The robot's front bumper is hung from above. This piece closes it underneath and stops it from lifting off. Sizes are in mm from the robot's centre, y forward, floor at z = 0.

- Bumper: underside z 17.5, outer radius 165.5. Holes for ST2.2 screws at (±162, 1.5), (±127.5, 99), (±23, 159.5). Its ends slant 15° and are at y -5.5 where x is ±163.5.
- Chassis: a ledge at z 17.8, radius 156.8 about (0, -4). Under it a ramp, radius 151.3 about (0, -1.5).
- Sensor housings, 31.2 x 13.2, hang to z 15.5 at (0, 149.3) and, roughly along the rim, at (±148.5, 35.5).
- Chassis collars round the side brushes, 27 across, stand at (±104, 90) from z 12.5 to 18.5.

The bumper moves back 4; its ends move sideways 2.4. A 15 mm sill passes below. We need 50,000 a year.

The sill and the bumper leave 2.5 mm of height. A flat arc 2 mm thick uses z 15.5 to 17.5 and keeps 0.5 mm over the sill.

Its inner radius is 154 mm. With the bumper pushed back, the ramp reaches 151.3 - 1.5 + 4 = 153.8 mm at the nose. At the flanks the chassis ledge overlaps the arc by up to 2.8 mm, and that overlap holds the bumper down.

Notches clear the sensor housings and the brush collars through the whole stroke straight back. The front one ends at y 160.8; the housing comes to 149.3 + 6.6 + 4 = 159.9. The flank notches also allow for a blow from the side, which swings the bumper about its nose. With the corner of each flank notch at 16° on radius 162.2 mm, the front outer corner of the housing would come within about 0.01 mm of the notch, and with moulding scatter some strips would strike it. So that corner of the notch lies on radius 163 mm, which gives 0.3 mm of room. Beside the flank notches only 2.5 mm of width is left, so the strip relies on the bumper behind it for stiffness.

It is moulded in ABS. Six countersinks keep the screw heads flush, and a 0.8 mm bevel on the outer lower edge meets the sill.

The model, in build123d:

```python
"""Bumper strip."""

import math
from build123d import *

SMALL_CLEAR = 2.4
SIDES = (1, -1)  # right, left
BODY_R = 163.5
END_SLANT = 15
BUMPER_R, BUMPER_END, STRIP_R, STRIP_Z, STRIP_SEAM, BUMPER_Z = 165.5, -5.5, 154, 15.5, 27, 17.5
STRIP_SCREWS = [(s * x, y) for x, y in ((162, 1.5), (127.5, 99), (23, 159.5)) for s in SIDES]
BRUSH_X = 104
BRUSH_Y = 90


def polar(r, angle, about=(0, 0)):
    return about[0] + r * math.cos(math.radians(angle)), about[1] + r * math.sin(math.radians(angle))


def disc(d, *at):
    with BuildSketch() as s:
        with Locations(*(at or [(0, 0)])):
            Circle(d / 2)
    return s.sketch


def outline(points, r=0):
    with BuildSketch() as s:
        turn = sum(a[0] * b[1] - b[0] * a[1] for a, b in zip(points, [*points[1:], points[0]]))
        Polygon(*(points if turn > 0 else points[::-1]), align=None)
        if r:
            fillet(s.vertices(), r)
    return s.sketch


def rect(x0, x1, y0, y1, r=0):
    return outline([(x0, y0), (x1, y0), (x1, y1), (x0, y1)], r)


def both(sketch, about=Plane.YZ):
    """A sketch of the right side, with its image on the left."""
    return sketch + sketch.mirror(about)


def prism(sketch, z0, z1, draft=0, plane=Plane.XY):
    """The sketch drawn from z0 to z1; it narrows by the draft on the way."""
    solids = []
    for face in sketch.faces():
        solid = Solid.extrude(Pos(0, 0, z0) * face, (0, 0, z1 - z0))
        if draft:
            sides = [f for f in solid.faces() if f.bounding_box().size.Z > abs(z1 - z0) / 2]
            solid = solid.draft(sides, Plane((0, 0, z0), z_dir=(0, 0, z1 - z0)), draft)
        solids.append(plane.location * solid)
    return solids[0] if len(solids) == 1 else Part(solids)


def pocket(sketch, z0, z1, draft=0, plane=Plane.XY):
    add(prism(sketch, z0, z1, draft, plane), mode=Mode.SUBTRACT)


def turned(profile, at=(0, 0)):
    """A profile of (radius, z) points, or a sketch of one, revolved about an upright axis."""
    with BuildPart() as p:
        with BuildSketch(Plane.XZ):
            add(outline(profile) if isinstance(profile, list) else profile)
        revolve(axis=Axis.Z)
    return Pos(*at) * Rot(0, 0, -90) * p.part


def rounded(points, *corners):
    """An outline with single corners rounded: (index, radius)."""
    with BuildSketch() as s:
        add(outline(points))
        for k, r in corners:
            fillet(s.vertices().sort_by_distance((*points[k], 0))[0], r)
    return s.sketch


def countersinks(spots, face, back):
    """For ISO 7050 ST2.2 screws, whose heads lie flush."""
    add([turned([(0, face), (2.2, face), (SMALL_CLEAR / 2, face + 1), (SMALL_CLEAR / 2, back), (0, back)], at) for at in spots], mode=Mode.SUBTRACT)


def behind(y):
    """All that lies behind the slanted gaps between shell and bumper; they reach the rim at y."""
    slope = math.tan(math.radians(END_SLANT))
    right = [(175, -175), (175, y - (175 - BODY_R) * slope), (145, y + (BODY_R - 145) * slope)]
    return outline(right + [(-u, v) for u, v in right[::-1]])


BRUSHES = [(s * BRUSH_X, BRUSH_Y) for s in SIDES]

side_notch = outline([polar(150, 5.6), polar(158, 5.9), polar(162, 7.4), polar(161.8, 12), polar(163, 16), polar(163, 20.4), polar(158, 21.8), polar(150, 22.5)])
nose_notch = rounded([(-22, 150), (22, 150), (17, 160.8), (-17, 160.8)], (2, 3), (3, 3))
with BuildPart() as p:
    add(turned([(STRIP_R, STRIP_Z), (BUMPER_R - 0.8, STRIP_Z), (BUMPER_R, STRIP_Z + 0.8), (BUMPER_R, BUMPER_Z), (STRIP_R, BUMPER_Z)]))
    pocket(behind(BUMPER_END), STRIP_Z, BUMPER_Z)
    pocket(both(Rot(0, 0, STRIP_SEAM) * rect(STRIP_R - 1, BUMPER_R - 3, -0.4, 0.4)), STRIP_Z, STRIP_Z + 0.3)
    pocket(both(side_notch) + nose_notch + disc(44, *BRUSHES), STRIP_Z, BUMPER_Z)
    countersinks(STRIP_SCREWS, STRIP_Z, BUMPER_Z)

result = p.part
```
